- Clamps a carbon propeller's hub down and spreads the force of its screws.
- The hub is flat, 24 mm across. A fixed 3.95 mm centring pilot stands 1.5 mm above it.
- Two M3 button-head screws, heads 5.7 mm across, pass through on centres 12 mm apart and pull the stack together.
- The rotor turns at up to 5,200 rpm with 24.5 N of thrust, which pushes the hub up against this part.
- It is taken off in the field whenever a propeller is changed.
- 400 a year, used outdoors.

Screw heads directly on the hub would press on two small rings of carbon laminate. A disc spreads that force and also holds the hub against the thrust.

It is 18 mm across, because the outer edges of the screw heads lie 8.85 mm from the centre, just within its 9 mm radius. At 2 mm thick it is higher than the pilot, which therefore can't stand proud of it.

The 4.2 mm bore clears the pilot by about 0.1 mm all round. The cap needs no close fit, since the pilot already centres the propeller. The screw holes are 3.2 mm.

I turn it from 6061-T6 bar, part it off and drill the two holes in a jig. The rims have 0.3 mm chamfers, as fingers handle it at each change. Red anodising makes it easy to find in grass.

CAD program (build123d, mm):

```python
"""Propeller cap."""

from build123d import *

BOSS_D = 18
PROP_SCREWS = 12
CAP_H = 2
PROP_HOLE = 3.2
EDGE_BREAK = 0.3
CAP_BORE = 4.2
UP = (Align.CENTER, Align.CENTER, Align.MIN)
PROP_HOLES = [(side * PROP_SCREWS / 2, 0) for side in (-1, 1)]

with BuildPart() as cap:
    Cylinder(BOSS_D / 2, CAP_H, align=UP)
    chamfer(cap.edges().filter_by(GeomType.CIRCLE), EDGE_BREAK)
    with BuildSketch():
        Circle(CAP_BORE / 2)
        with Locations(*PROP_HOLES):
            Circle(PROP_HOLE / 2)
    extrude(amount=CAP_H, mode=Mode.SUBTRACT)

result = cap.part
```
